This band closes the low front half of a driverless rack carrier. Datum: floor under the robot's centre; nose toward -x, left -y, z up; mm.

- Joins a base plate, z 19 to 34, whose edge lies 5.7 inside the shell's face.
- Shell face: y ±344, corners |x|+|y| = 717, nose R950 to x -491. Its wall is 1.5 thick, starts at z 62 and needs 1 of air.
- Shell screws M4: x -104 and -299, z 71, both sides.
- Wheels: radius 72 at x 0, z 72.
- Bonded safety edge: z 23 to 46; 6 mm lead hole at x -110, z 42, left.
- Corner panels to z 96, wings 25 (side) and 20 (nose): M3 screws ±40 from the corner's middle, z 56; light plug 15 x 7.5 there; recess behind from z 63.5 up.
- Nose sensor: looks out through 62 x 16 at z 81, in a shell notch 78 wide, up to z 95.
- Button, 12 mm: x -201, z 53, left.
- A 300 N blow on a corner button.
- 300 a year.

The skirt must hold threads, take knocks and weld to a thick plate, so it is 3 mm S235, laser-cut flat, then rolled and bent. Three millimetres give an M3 screw six turns and suit M4 rivet nuts.

Its outer face runs 2.5 mm inside the shell's: the wall plus its air. The band reaches from z 21 to 80, which backs the whole safety edge and laps the shell by 18 mm. Round each wheel it is cut to radius 80, 8 mm off the tyre.

At the nose a tongue 94 mm wide rises to z 99. It closes the shell's notch with 8 mm of lap at each side and 4 above, and holds the sensor's window.

At the corners the band is cut down to z 62.5 for the panels' recesses. Ears stay standing to z 96 behind the panels' wings, so a blow on the button ends on steel.

The part in CadQuery (millimetres):

```python
"""Front skirt."""

from math import cos, radians, sin, sqrt, tan
import cadquery as cq

LEFT, RIGHT, NOSE = -1, 1, -1
SIDES = (LEFT, RIGHT)


def polar(radius, angle):
    return radius * cos(radians(angle)), radius * sin(radians(angle))


HALF_WIDTH, SIDE_END, CORNER_CUT, CORNER_R = 344, 373, 81, 14
END_R, END_ANGLE = 950, 15
END_FLAT = (HALF_WIDTH - CORNER_CUT - END_R * sin(radians(END_ANGLE))) / cos(radians(END_ANGLE))
APEX = SIDE_END + CORNER_CUT + END_FLAT * sin(radians(END_ANGLE)) + END_R * (1 - cos(radians(END_ANGLE)))
CORNER_HALF = CORNER_CUT / sqrt(2)
SHELL_T = 1.5
DECK_TOP = 156
SHELL_SCREW_X = (104, 299)
SHELL_SCREW_Z = 71
SHELL_GAP, RIVET_NUT = 1, (6, 12, 9, 0.8)  # between wall and skirt; the side screws' nuts: body, length, flange and its height
NOTCH_W, NOTCH_TOP, WINDOW_W, WINDOW_H, WINDOW_Z = 78, 95, 62, 16, 81
PANEL_TOP = 96
PANEL_T = 3
SIDE_WING = 25
END_WING = 20
RECESS_H = 26
RECESS_Z = 79.5
LIGHT_Z = 56
PANEL_SCREW_U = (-40, 40)
LIGHT_SLOT = (15, 7.5)  # passes the light bar's plug
RELEASE_AT = (-201, 53)
SKIRT_T, SKIRT_LOW, SKIRT_TOP = 3, 21, 80
SKIRT_INSET = SHELL_T + SHELL_GAP
EDGE_LEAD = (110, 42)
LEAD_HOLE = 6  # for the leads of the safety edges, whose crimped ends pass it before they go into their plugs
AXLE_Z = 72
WHEEL_CUT = 80


def plan(inset, start, low, high):
    """The body's outline from x = start round the nose, drawn in by inset, between two heights."""
    half, r, centre = HALF_WIDTH - inset, END_R - inset, APEX - END_R
    diagonal = SIDE_END + HALF_WIDTH - inset * sqrt(2)
    tx, ty = centre + polar(r, END_ANGLE)[0], polar(r, END_ANGLE)[1]
    dx, dy = polar(1, 90 + END_ANGLE)
    run = (diagonal - tx - ty) / (dx + dy)
    points = [(start, half), (half - diagonal, half), (-tx - run * dx, ty + run * dy), (-tx, ty)]
    return (
        cq.Workplane("XY", origin=(0, 0, low))
        .polyline(points)
        .threePointArc((-centre - r, 0), (-tx, -ty))
        .polyline([(x, -y) for x, y in points[-2::-1]], includeCurrent=True)
        .close()
        .extrude(high - low)
        .edges("|Z")
        .filter(lambda e: e.Center().x < -SIDE_END / 2 and abs(e.Center().y) > ty + 5)
        .fillet(CORNER_R - inset)
    )


def corner_frame(side):
    """The middle of a corner's face at floor level: y is up and z points outward."""
    return cq.Plane(
        origin=(NOSE * (SIDE_END + CORNER_CUT / 2), side * (HALF_WIDTH - CORNER_CUT / 2), 0),
        xDir=(-side, NOSE, 0),
        normal=(NOSE, side, 0),
    )


def corner_line(out, side_wing, end_wing):
    """Four points (u, w) round a corner, out from the shell's face."""
    points = []
    for way, turn, wing in ((-1, 45 - END_ANGLE, end_wing), (1, 45, side_wing)):
        gain = out * tan(radians(turn / 2))
        du, dw = polar(wing + gain, -turn)
        points += [(way * (CORNER_HALF + gain), out), (way * (CORNER_HALF + gain + du), out + dw)][::way]
    return points


def corner_cuts(side_wing, end_wing, low, high):
    """What is cut from a wall at both corners of the nose, between two heights."""
    outer, inner = 2, -7
    return (
        cq.Workplane("XY")
        .polyline(corner_line(outer, side_wing, end_wing) + corner_line(inner, side_wing, end_wing)[::-1])
        .close()
        .extrude(high - low)
        .edges("|Z")
        .filter(lambda e: abs(e.Center().x) < CORNER_HALF)
        .fillet(CORNER_R + inner)
        .edges("|Z and >Y")
        .fillet(CORNER_R + outer)
        .rotate((0, 0, 0), (0, 0, 1), 45)
        .translate((-SIDE_END - CORNER_CUT / 2, HALF_WIDTH - CORNER_CUT / 2, low))
        .mirror("XZ", union=True)
    )


band = plan(SKIRT_INSET, 0, SKIRT_LOW, NOTCH_TOP + 4).cut(plan(SKIRT_INSET + SKIRT_T, 1, 0, DECK_TOP))

ears = corner_cuts(SIDE_WING, END_WING, 0, PANEL_TOP)  # they back the corner panels against a blow on the stop button
above = (
    cq.Workplane("XY", origin=(0, 0, SKIRT_TOP))
    .rect(2 * APEX, 2 * HALF_WIDTH)
    .extrude(30)
    .cut(cq.Workplane("XY").box(2 * APEX + 2, NOTCH_W + 16, 2 * DECK_TOP))
    .cut(ears)
)
band = band.cut(above).cut(corner_cuts(12, 10, RECESS_Z - RECESS_H / 2 - PANEL_T - 1, DECK_TOP))

band = band.cut(
    cq.Workplane("XZ")
    .moveTo(0, AXLE_Z)
    .circle(WHEEL_CUT)
    .pushPoints([(NOSE * x, SHELL_SCREW_Z) for x in SHELL_SCREW_X])
    .circle(RIVET_NUT[0] / 2)
    .extrude(HALF_WIDTH, both=True)
)

for side in SIDES:
    face = corner_frame(side)
    screws = cq.Workplane(face).pushPoints([(u, LIGHT_Z) for u in PANEL_SCREW_U]).circle(3 / 2).extrude(-8)
    slot = (
        cq.Workplane(face)
        .center(0, LIGHT_Z - LIGHT_SLOT[1] / 2 - 1)
        .box(LIGHT_SLOT[0] + 2, RECESS_H, 16, centered=(True, False, True))
    )
    band = band.cut(screws).cut(slot)

band = band.cut(
    cq.Workplane("XZ", origin=(0, -HALF_WIDTH, 0))
    .moveTo(NOSE * EDGE_LEAD[0], EDGE_LEAD[1])
    .circle(LEAD_HOLE / 2)
    .moveTo(*RELEASE_AT)
    .circle(6.1)
    .extrude(-8)
)
band = band.cut(cq.Workplane("XY", origin=(-APEX, 0, WINDOW_Z)).box(20, WINDOW_W, WINDOW_H))

result = band
```
